In each pole of a two-pole plug-in relay, one terminal brings 5 A at 250 V AC from the socket to a flexible lead with a 0.8 mm stranded conductor; that makes 4,000,000 a year, working in 55 °C air. Measured from the socket's face and the terminal's own centre, the socket takes a blade 2.6×0.5 mm and 6.4 long, and the plastic base offers a slot 3.05×0.49 from 1.2 to 3.8 mm up, widening to 3.6 from there to its deck at 5.6, with a 4.0×1.2 recess underneath and a window in the case wall 2.9 mm outboard. Overhead lies the taped coil, 15.8 wide and 17.2 high with round ends, its axis 17.6 up and 6.6 inboard and its front end 3.1 forward; the insulation to it must pass 2,000 V, and 1,000 V to the open contact's rivet, 5.75 forward and 9.6 up.

The socket asks for 0.5 mm metal, so the whole terminal is stamped from 0.5 mm C260 brass strip and silver plated. The blade has a pierced eye, where 5 A passes through (2.6 − 1.0) × 0.5 = 0.8 mm², or 6.3 A/mm², over a short length.

A 3.5 mm shoulder rests 3.8 mm above the socket, sunk in the base, so plastic stands between it and the window in the case. Below the base the shank's corners are spread 0.3 mm a side, which clamps 2.6 mm of plastic against the shoulder.

Above the deck only a 1.9 mm tab remains, with a 1.0 mm hole for the conductor. It leans 65 degrees forward. Upright, the same tab would come within about 1 mm of the taped coil; leaning, it keeps 2.6 mm, and still stays 2.0 mm from the open contact's rivet. The bend's inner radius equals the thickness, 0.5 mm.

The part in OpenSCAD (millimetres):

```openscad
// Common terminal. Z = 0 is the blade's tip, 6.4 below the socket's face; forward is -X.

$fn = 96;

PIN_W = 2.6;
PIN_T = 0.5;
EYE_W = 1.0;
EYE_L = 2.2;
EYE_Z = 2.0;
SHANK_W = 3.0;
POST_W = 3.5;
TAB_W = 1.9;
WIRE_HOLE = 1.0;
// the common terminal's tab leans toward the contacts
LEAN = 65;
LEAN_R = 0.5;
LEAN_Z = 12.2;
LEAN_L = 3.8;
SHOULDER_Z = [10.2, 10.9];  // its shoulder is sunk in the deck, away from the catch window
STAKE_Z = 7.6;  // floor of the staking recesses
eps = 0.01;

function flipped(corners) =
    [for (i = [len(corners) - 1 : -1 : 0]) [-corners[i][0], corners[i][1], corners[i][2]]];

// A symmetric outline from its right half; corners are [x, y, radius].
function both_sides(half) = concat(half, flipped(half));

// The points of an arc of radius r that rounds corner p between a and b.
function corner_arc(a, p, b, r) =
    let (
        u = (a - p) / norm(a - p),
        v = (b - p) / norm(b - p),
        angle = acos(u * v),
        centre = p + (u + v) / norm(u + v) * r / sin(angle / 2),
        start = p + u * r / tan(angle / 2) - centre,
        from = atan2(start[1], start[0]),
        sweep = (cross(p - a, b - p) > 0 ? 1 : -1) * (180 - angle),
        steps = ceil($fn * abs(sweep) / 360)
    )
    [for (i = [0 : steps]) centre + r * [cos(from + sweep * i / steps), sin(from + sweep * i / steps)]];

module rounded(corners) {
    n = len(corners);
    xy = [for (c = corners) [c[0], c[1]]];
    polygon([
        for (i = [0 : n - 1])
            let (r = corners[i][2])
            each (r > 0 ? corner_arc(xy[(i + n - 1) % n], xy[i], xy[(i + 1) % n], r) : [xy[i]])
    ]);
}

// Pin, shank and post up to the bend. Staking spreads the shank's lower corners under the base.
pin = PIN_W / 2;
shank = SHANK_W / 2;
post = POST_W / 2;
terminal_half = [
    [pin, 0, 1.2],
    [pin, STAKE_Z - 0.55, 0],
    [shank + 0.3, STAKE_Z - 0.25, 0],
    [shank + 0.3, STAKE_Z, 0],
    [shank, STAKE_Z, 0],
    [shank, SHOULDER_Z[0], 0],
    [post, SHOULDER_Z[0], 0],
    [post, SHOULDER_Z[1], 0.3],
    [TAB_W / 2, SHOULDER_Z[1], 0.3],
    [TAB_W / 2, LEAN_Z + eps, 0]
];

// Sheet metal standing in the YZ plane, centred on its thickness.
module sheet() {
    rotate([90, 0, 90])
        linear_extrude(PIN_T, center = true)
            children();
}

module blade() {
    sheet()
        difference() {
            rounded(both_sides(terminal_half));
            hull()
                for (side = [-1, 1])
                    translate([0, EYE_Z + side * (EYE_L - EYE_W) / 2])
                        circle(d = EYE_W);
        }
}

module bend() {
    rotate([90, 0, 0])
        rotate_extrude(angle = LEAN)
            translate([LEAN_R, -TAB_W / 2])
                square([PIN_T, TAB_W]);
}

module tab() {
    sheet()
        difference() {
            rounded(both_sides([[TAB_W / 2, -eps, 0], [TAB_W / 2, LEAN_L, 0.8]]));
            translate([0, LEAN_L - TAB_W / 2])
                circle(d = WIRE_HOLE);
        }
}

union() {
    blade();
    translate([-LEAN_R - PIN_T / 2, 0, LEAN_Z]) {
        bend();
        rotate([0, -LEAN, 0])
            translate([LEAN_R + PIN_T / 2, 0, 0])
                tab();
    }
}
```
